Four of these, one at each corner, hold the guide shafts of a gantry. Datum: deck surface under the shaft's axis; x points to the machine's middle.

- Shaft: 16 mm, ground, axis 104 mm up. It must be gripped without marks and be removable.
- Belt idler: on an 8 mm axle across the post, 86 mm up, with a shank 29 long, a 24 mm flange outside and a 15 mm washer inside. It must shift at least 8 mm along the shaft, drawn by an M4 screw whose head bears on a plate on the post's end face. Two more M4 screws, 78 mm up at x ±9, hold the plate. Both belt strands together pull up to 500 N.
- End buffer: M4 stud, 125 mm up at x 9, facing along the shaft; 400 N when struck.
- Deck: 14 mm plate, reached from below. Posts on one side must return to the same place after removal.
- One corner carries a switch on the inner side, M3, 111.5 mm up and 11.5 mm from the post's middle.
- 1,200 a year.

One piece should serve all four corners, so I put the threads for buffer and tension plate on both end faces, and the switch threads on both sides of the middle.

The post is milled from 60 × 40 aluminium bar: 30 wide, 60 along the shaft and 132 high. The 60 length steadies the shaft. A struck buffer stresses the post by only 400 × 105 / 18,000 = 2.3 MPa above the foot.

The shaft's bore is reamed first. Then a 2 mm slit is sawn from the top to 4 mm below the bore, and one M5 screw above the shaft closes it. The grip is even and leaves no mark.

The idler's axle slides in an 18 × 8.2 slot, which gives nearly 10 mm of adjustment. At 30 the post is 1 wider than the shank is long, so the washer clamps on the post.

Two M6 threads come up from the deck. The foot reaches 10 further inward to make room for two 8 mm dowel holes beside them.

The model, in CadQuery:

```python
"""Y post. Slit shaft post with a slot for the idler axle; its foot points to +x, the machine's middle."""

import math
import cadquery as cq

DECK_Z = 246
DECK_T = 14
DECK_TOP = DECK_Z + DECK_T
Y_SHAFT_D = 16
Y_SHAFT_Z = 364
POST_W, POST_L, POST_H, POST_FOOT = 30, 60, 132, (10, 20)
POST_SCREW = 18
POST_DOWELS, DOWEL_D = [(14, -20), (14, 20)], 8
POST_CLAMP_Z, BUFFER_X, BUFFER_Z = 121, 9, 125
IDLER_Z = 346
AXLE_SLOT = 18
AXLE_D = 8
TENSION_SCREWS = [(-9, -8), (9, -8)]
Y_HOME_AT = (-11.5, 111.5)  # the switch's screw: along the shaft from the post's middle, and up
PITCH = {2: 0.4, 3: 0.5, 4: 0.7, 5: 0.8, 6: 1, 8: 1.25, 10: 1.5}
CLEAR = {2: 2.4, 3: 3.4, 4: 4.5, 5: 5.5, 6: 6.6, 8: 9, 10: 11}
LEAD_IN = 0.5


def holes(face, spots, d, depth):
    return face.pushPoints(spots).circle(d / 2).extrude(depth)


def tapped(face, spots, m, depth):
    """Blind threads, with the tap drill three pitches deeper."""
    drill = holes(face, spots, round(m - PITCH[m], 1), depth + math.copysign(3 * PITCH[m], depth))
    return holes(face, spots, m, depth).union(drill)


def shifted(spots, u, v):
    return [(u + a, v + b) for a, b in spots]


u, v, bore, axle = POST_W / 2, POST_L / 2, Y_SHAFT_Z - DECK_TOP, IDLER_Z - DECK_TOP
bottom = cq.Workplane("XY")
side = cq.Workplane("YZ", origin=(u, 0, 0))

# post with its foot, and the shaft bore with a lead-in at both mouths
part = (
    cq.Workplane("XZ")
    .polyline([(-u, 0), (u + POST_FOOT[0], 0), (u + POST_FOOT[0], POST_FOOT[1]), (u, POST_FOOT[1]), (u, POST_H), (-u, POST_H)])
    .close()
    .extrude(v, both=True)
    .cut(cq.Workplane("XZ").center(0, bore).circle(Y_SHAFT_D / 2).extrude(v, both=True))
    .edges("%CIRCLE")
    .chamfer(LEAD_IN)
)

# dowel holes: reamed blind, with the drill half a diameter deeper
part = (
    part.cut(holes(bottom, POST_DOWELS, DOWEL_D, 11))
    .faces("<Z")
    .edges("%CIRCLE")
    .chamfer(LEAD_IN)
    .cut(holes(bottom, POST_DOWELS, DOWEL_D - 0.2, 11 + DOWEL_D / 2))
)

# idler axle slot and its tension screw, then the slit and its clamp screw
part = (
    part.cut(cq.Workplane("YZ").center(0, axle).slot2D(AXLE_SLOT, AXLE_D + 0.2).extrude(u, both=True))
    .cut(cq.Workplane("XZ").center(0, axle).circle(CLEAR[4] / 2).extrude(v, both=True))
    .cut(
        cq.Workplane("XY", origin=(0, 0, bore - 12))
        .box(2, POST_L, POST_H - bore + 12, centered=(True, True, False))
    )
    .cut(holes(cq.Workplane("YZ"), [(0, POST_CLAMP_Z)], CLEAR[5], u))
    .cut(holes(cq.Workplane("YZ"), [(0, POST_CLAMP_Z)], 5, -u))
)

# home switch and foot screws
part = part.cut(tapped(side, [(y, Y_HOME_AT[1]) for y in (-Y_HOME_AT[0], Y_HOME_AT[0])], 3, -5))
part = part.cut(tapped(bottom, [(0, -POST_SCREW), (0, POST_SCREW)], 6, 14))

# buffer and tension plate screws, and the shallow slot, on both ends
for way in (-1, 1):
    end = cq.Workplane("XZ", origin=(0, way * v, 0))
    part = part.cut(tapped(end, [(BUFFER_X, BUFFER_Z), *shifted(TENSION_SCREWS, 0, axle)], 4, way * 9))
    part = part.cut(end.pushPoints([(0, axle - 18)]).slot2D(20, 4, 90).extrude(way * 3))

result = part
```
